Two of these carry the liquid tank of a spraying aircraft, one along each side. Datum is the middle of the rail; x runs fore and aft, z up.

The tank's hangers grip an 18 mm round at x ±81, z 0, over 30 mm each, and need an upright M3 bolt through the round there. At the ends, clamps on the landing legs grip the same diameter. The legs' axes cross the rail's plane at x ±255, z 42. The clamps point down toward the middle at 21.9 degrees, and the rail may start 12.5 mm from the leg's axis. Each has an M3 bolt 21 mm from that axis, square to the rail and tilted 20.8 degrees up toward the outside.

At full thrust the front hanger presses down with 160 N and the rear one with 70 N. Liquid fertiliser drips on it. 1,000 a year.

The hangers sit 42 mm lower than the leg clamps, so the rail has a level middle and two ends that rise at 21.9 degrees. One bent tube does this without joints: 6061-T6, 18 x 1.5 mm, painted against fertiliser.

The bends have a 72 mm radius, four times the diameter. They start at x ±136, so both hangers grip straight tube. The ends stop 12.5 mm from the legs' axes, which leaves 8.5 mm of tube beyond each clamp bolt.

The highest moment is at the front hanger, about 129 N x 174 mm = 22 N m. The upright bolt hole there takes metal from the top and bottom, where it counts most. What is left has a modulus of about 223 mm³, so the stress is about 100 MPa before concentration at the hole. That is well below what this alloy yields at. All four holes are 3.4 mm.

The part in build123d (millimetres):

```python
"""Tank rail, drawn where it sits on the aircraft: the middle of the rail, the brief's datum, lies at (0, 174.8, 242), and +y points to the outside."""

import math
from build123d import *

ARM_Z = 570
ARMS = [30, 90, 150, 210, 270, 330]
M3_CLEAR = 3.4
SOCKET_H = 56
LEG_R = 222
PLATE_T = 3
BOTTOM_Z = ARM_Z - SOCKET_H / 2 - PLATE_T
KNEE_Z = 440
FOOT_X = 361
FOOT_Y = 283
PAD_D = 39
RAIL_D, RAIL_WALL, RAIL_BEND, RAIL_Z, TEE_Z, RAIL_STOP = 18, 1.5, 72, 242, 284, 12.5
TEE_BOLT_X = 21
HANGER_X = 81
LEG_TOP = Vector(LEG_R * math.cos(math.radians(ARMS[0])), LEG_R * math.sin(math.radians(ARMS[0])), BOTTOM_Z)
KNEE, FOOT = Vector(LEG_TOP.X, LEG_TOP.Y, KNEE_Z), Vector(FOOT_X, FOOT_Y, PAD_D / 2)
LEG_WAY = (FOOT - KNEE).normalized()
TEE_AT = KNEE + LEG_WAY * ((TEE_Z - KNEE_Z) / LEG_WAY.Z)
RAIL_WAY = Vector(LEG_WAY.Z, 0, -LEG_WAY.X).normalized()
RAIL_Y = TEE_AT.Y
CUT = Mode.SUBTRACT
UP = (Align.CENTER, Align.CENTER, Align.MIN)


def tan(degrees):
    return math.tan(math.radians(degrees))


def holes(d, spots, z0, z1):
    """Upright holes in the part in hand."""
    with Locations(*[(x, y, z0) for x, y in spots]):
        Cylinder(d / 2, z1 - z0, align=UP, mode=CUT)


def mirrored_path(half):
    return half + [Vector(-q.X, q.Y, q.Z) for q in reversed(half)]


RAIL_PATH = mirrored_path([TEE_AT + RAIL_WAY * RAIL_STOP, TEE_AT + RAIL_WAY * ((RAIL_Z - TEE_Z) / RAIL_WAY.Z)])


def bent_tube(points, radius, d, wall):
    with BuildPart() as p:
        with BuildLine() as path:
            bends = []
            for a, b, c in zip(points, points[1:], points[2:]):
                back, on = (a - b).normalized(), (c - b).normalized()
                reach = radius / tan(back.get_angle(on) / 2)
                bends.append((b + back * reach, b + on * reach))
                TangentArc(*bends[-1], tangent=-back)
            for start, end in zip([points[0]] + [bend[1] for bend in bends], [bend[0] for bend in bends] + [points[-1]]):
                Line(start, end)
        with BuildSketch(Plane(points[0], z_dir=points[1] - points[0])):
            Circle(d / 2)
            Circle(d / 2 - wall, mode=CUT)
        sweep(path=path.wire())
    return p.part


HANGER_PINS = [(-HANGER_X, RAIL_Y), (HANGER_X, RAIL_Y)]  # a bolt through each hanger keeps it from turning on the rail


def on(frames, *places):
    return [frame * place for frame in frames for place in places or [Pos()]]


HALF_TURN = [Rot(0, 0, 0), Rot(0, 0, 180)]
TEE = on(HALF_TURN, *[Plane((s * TEE_AT.X, TEE_AT.Y, TEE_AT.Z), x_dir=(way := Vector(s * RAIL_WAY.X, 0, RAIL_WAY.Z)), z_dir=way.cross(Vector(s * LEG_WAY.X, LEG_WAY.Y, LEG_WAY.Z)) * -s).location for s in (1, -1)])

with BuildPart() as p:
    add(bent_tube(RAIL_PATH, RAIL_BEND, RAIL_D, RAIL_WALL))
    for tee in TEE[:2]:
        with Locations(tee * Pos(TEE_BOLT_X)):
            Cylinder(M3_CLEAR / 2, 2 * RAIL_D, mode=CUT)
    holes(M3_CLEAR, HANGER_PINS, RAIL_Z - RAIL_D, RAIL_Z + RAIL_D)

result = p.part
```
